Close the left end, seen from outside, of a conveyor's side rail and fill the space beside the pulley, so that no finger gets in. 400 a year.

Datum: the rail's end face, outer face and underside. The rail is 187 mm high; its outer face leans in 9° above 126 mm, with a 50 mm radius at the knee. Its inner face is 15 mm in, but 22 mm in at the foot, up to 15 mm, and 19 mm in at the guide, above 137 mm. Two T-slots, 16.5 mm wide inside, open at the end. One is centred 93 mm up, with its floor 9 mm in from the outer face; the other is in the underside, centred 11 mm in, with its floor 12 mm up. Both floors have M3 threads 14 mm from the end.

The pulley's axis is at the end face, 65 mm up. The belt wraps it at 42 mm radius, its edge 20 mm in from the outer face; the pulley's end is 17 mm in. The pulley can move 15 mm further out; its holder, 32 mm high and 2.7 to 14.7 mm in from the outer face, then projects 31 mm past the rail. Stay within 100 mm of the rail. Indoors; knocks from goods.

A shape that continues the rail outside and guards a pulley inside is best moulded, here in PA6-GF30, which stands knocks. Walls are mostly 2.5 mm, and guide, foot and cheek are hollow.

Two tongues, 15 × 3 mm and 22 mm long, plug into the T-slots and lie on their floors. An M3 screw through each holds the piece.

The cheek is the guard. Its inner face is 15 mm in, level with the rail's, so it leaves 5 mm to the belt and 2 mm to the pulley. Its 75 mm radius reaches 64 mm out, past the belt at 57 mm when the pulley is furthest out. A recess 34 mm high and 33 mm deep takes the holder.

The outside continues the guide in a curve that reaches 77 mm from the rail at the height of the pulley's axis.

The part in CadQuery (millimetres):

```python
"""Right end piece."""

import math
import cadquery as cq

HEIGHT = 187
AXIS_Z = 65
PULLEY_D = 80
BELT_T = 2
BED_Z = AXIS_Z + PULLEY_D / 2
BELT_Z = BED_Z + BELT_T
CLEAR = {3: 3.4, 4: 4.5, 5: 5.5, 6: 6.6, 8: 9}  # clearance holes
WALL, BOX_T = 2.5, 15
FOOT_T = 22
KNEE_Z, KNEE_R, LEAN = 126, 50, 9  # the guide's outer face leans in above the knee
GUIDE_T, CREST_R = 19, 4
CREST_T = (HEIGHT - KNEE_Z) * math.tan(math.radians(LEAN))
SLOT_Z = 93
SLOT_DEEP = 9
FOOT_DEEP = 12
SEAL_Z = 137
END_L, END_FOOT = 77, 38
END_RIM, END_FOOT_H, END_GUIDE_Z = 5.5, 13, BELT_Z + 2
CHEEK_L, CHEEK_R, CHEEK_WALL = 64, 75, 2.1  # the hollow cheek that fills the gap beside the pulley
TONGUE_L, TONGUE_W, TONGUE_T, TONGUE_SCREW = 22, 15, 3, 14
BAR_H = 32
STRETCH = 15
IDLER_NOSE = 16


def rim_arc(x, z, inset):
    """Middle and end of the arc that leaves (END_L, AXIS_Z) upright and runs to (x, z)."""
    run, rise = END_L - x, z - AXIS_Z
    radius = (run**2 + rise**2) / (2 * run)
    r = radius - inset
    angle = math.copysign(math.asin((abs(rise) - inset) / r), rise)
    return [(END_L - radius + r * math.cos(a), AXIS_Z + r * math.sin(a)) for a in (angle / 2, angle)]


def end_outline(inset=0, y=0):
    foot_mid, foot = rim_arc(END_FOOT, 0, inset)
    top_mid, top = rim_arc(0, HEIGHT, inset)
    return (
        cq.Workplane("XZ", origin=(0, y, 0))
        .moveTo(*foot)
        .threePointArc(foot_mid, (END_L - inset, AXIS_Z))
        .threePointArc(top_mid, top)
        .lineTo(-10 + inset, HEIGHT - inset)
        .lineTo(-10 + inset, inset)
        .close()
    )


def room(points, length=END_L):
    """A room that narrows away from the profile."""
    return cq.Workplane("YZ").polyline(points).close().extrude(length, taper=0.6)


def box_room(y0, z0, y1, z1, length=END_L):
    return room([(y0, z0), (y1, z0), (y1, z1), (y0, z1)], length)


def cheek_cone(radius):
    return cq.Workplane("ZX").moveTo(AXIS_Z, CHEEK_L - CHEEK_R).circle(radius).extrude(BOX_T, taper=2)


def end_hollows():
    """The rooms in guide, foot and cheek, open toward the profile."""
    low, inner, slot = END_GUIDE_Z + WALL, GUIDE_T - WALL, BAR_H + 2
    guide = room(
        [(WALL, low), (inner, low), (inner, HEIGHT - 6), (CREST_T + 1.5, HEIGHT - 6), (WALL, KNEE_Z)]
    ).union(
        # the guide widens below SEAL_Z
        room([(WALL, low), (FOOT_T - WALL, low), (2 * inner - FOOT_T + WALL, 2 * SEAL_Z - low)])
    )
    foot = box_room(WALL, WALL + 0.5, FOOT_T - WALL, FOOT_DEEP - TONGUE_T)
    rooms = guide.union(foot).intersect(end_outline(WALL).extrude(-FOOT_T))

    # a rib and a web carry the upper tongue
    rib_z, web_z = AXIS_Z + slot / 2, SLOT_Z + TONGUE_W / 2
    above, far = rib_z + CHEEK_WALL, BOX_T - CHEEK_WALL
    cheek = (
        box_room(CHEEK_WALL, above, SLOT_DEEP - TONGUE_T, END_GUIDE_Z)
        .union(box_room(CHEEK_WALL, web_z, far, END_GUIDE_Z))
        .union(box_room(SLOT_DEEP, above, far, END_GUIDE_Z))
        .union(box_room(CHEEK_WALL, FOOT_DEEP, far, rib_z))
        .intersect(cheek_cone(CHEEK_R - WALL))
    )

    # recess for the holder's nose
    recess = box_room(
        BOX_T * 3 / 4, AXIS_Z - slot / 2, BOX_T * 5 / 4, AXIS_Z + slot / 2, IDLER_NOSE + STRETCH + 2
    )
    return rooms.union(cheek).union(recess)


def end_moulding():
    """Left hand: x runs out from the profile's end, y in from the outer face."""
    end = (
        cq.Workplane("YZ")
        .polyline(
            [
                (FOOT_T, 0),
                (FOOT_T, END_FOOT_H - 0.3),
                (END_RIM, END_FOOT_H),
                (END_RIM, END_GUIDE_Z - 0.3),
                (FOOT_T, END_GUIDE_Z),
                (GUIDE_T, SEAL_Z),
                (GUIDE_T, HEIGHT),
                (CREST_T, HEIGHT),
                (0, KNEE_Z),
                (0, 0),
            ]
        )
        .close()
        .extrude(END_L)
    )
    end = end.edges("|X and >Z").fillet(CREST_R)
    end = end.edges(cq.selectors.NearestToPointSelector((END_L / 2, 0, KNEE_Z))).fillet(KNEE_R)

    depth = FOOT_T + 1
    drafted = cq.Solid.makeLoft(
        [end_outline().val(), end_outline(depth * math.tan(math.radians(1)), depth).val()], True
    )
    end = end.intersect(cq.Workplane(obj=drafted))

    # even wall inside the rim
    pocket = (
        end_outline(WALL, WALL)
        .extrude(WALL - END_RIM)
        .intersect(
            cq.Workplane("XY", origin=(0, 0, END_FOOT_H)).box(
                2 * END_L, FOOT_T, END_GUIDE_Z - 0.3 - END_FOOT_H, centered=(True, False, False)
            )
        )
    )
    end = end.cut(pocket)

    # the cheek lies flush with the profile, 5 from the belt's edge
    cheek = cheek_cone(CHEEK_R).intersect(
        cq.Workplane("XY", origin=(0, 1, FOOT_DEEP)).box(
            END_L, BOX_T, END_GUIDE_Z - FOOT_DEEP, centered=False
        )
    )
    end = end.union(cheek).cut(end_hollows())

    # tongues, which lie on the floors of the T-slots
    upper = (
        cq.Workplane("ZY")
        .moveTo(SLOT_Z, SLOT_DEEP - TONGUE_T / 2)
        .rect(TONGUE_W, TONGUE_T)
        .extrude(TONGUE_L, taper=0.5)
    )
    lower = (
        cq.Workplane("ZY")
        .moveTo(FOOT_DEEP - TONGUE_T / 2, FOOT_T / 2)
        .rect(TONGUE_T, TONGUE_W)
        .extrude(TONGUE_L, taper=0.5)
    )
    return end.union(upper).union(lower)


def make_left_end_piece():
    foot_hole = (
        cq.Workplane("XY", origin=(-TONGUE_SCREW, FOOT_T / 2, FOOT_DEEP))
        .circle(CLEAR[3] / 2)
        .extrude(-2 * TONGUE_T)
    )
    slot_hole = (
        cq.Workplane("XZ", origin=(-TONGUE_SCREW, SLOT_DEEP, SLOT_Z))
        .circle(CLEAR[3] / 2)
        .extrude(2 * TONGUE_T)
    )
    return end_moulding().cut(foot_hole).cut(slot_hole)


result = make_left_end_piece().mirror("YZ")
```
